- 2,000 a year, two for each robot arm.
- The plate covers the bare milled face round a zeroing cartridge, and marks the place for the service engineer.
- The smaller of its two places is a flat pad of 28 × 60 mm with 5 mm corners; the other is roomier. Datum: the cartridge's axis, in the middle of the pad.
- The cartridge stands at the centre on the same face. Its hexagon is 15 mm across flats and 6 mm high, and a spanner must still grip it with the plate in place.
- Two M4 threads, 7 mm deep, lie 20 mm either side of the centre on the long axis.
- No load beyond knocks from hands and tools. Factory air with oil mist and spatter.

With no load to carry, this can be a flat piece of DC01, laser-cut and painted. It measures 24 × 56 mm, which leaves 2 mm of the smaller pad visible all round, so no edge overhangs to catch a sleeve. The corners have a 4 mm radius.

The thickness is set by the spanner. At 2.28 mm the plate leaves 3.7 mm of the cartridge's 6 mm hexagon standing clear. The middle hole is 18 mm, because the hexagon measures 17.3 mm over its corners; the cartridge can be unscrewed without taking the plate off.

Two 4.5 mm holes take the M4 screws. Between each of them and the middle hole 8.7 mm of metal remain, and 5.7 mm to the plate's end. An M4 × 8 screw reaches 5.7 mm into the thread and does not bottom.

The model, in CadQuery:

```python
"""Gauge plate."""

import cadquery as cq

CLEAR = {3: 3.4, 4: 4.5, 5: 5.5, 6: 6.6, 8: 9, 10: 11, 12: 13.5, 16: 17.5, 20: 22, 24: 25}
SHEET = 2.28

GAUGE_PLATE = ((12, 28), [(0, 20), (0, -20)])  # half sizes, screws

half, screws = GAUGE_PLATE
t = SHEET

piece = (
    cq.Workplane("XY")
    .rect(2 * half[0], 2 * half[1])
    .extrude(t)
    .edges("|Z")
    .fillet(4)
)
piece = piece.cut(cq.Workplane("XY").pushPoints(screws).circle(CLEAR[4] / 2).extrude(t))
piece = piece.cut(cq.Workplane("XY").circle(18 / 2).extrude(t))

result = piece
```
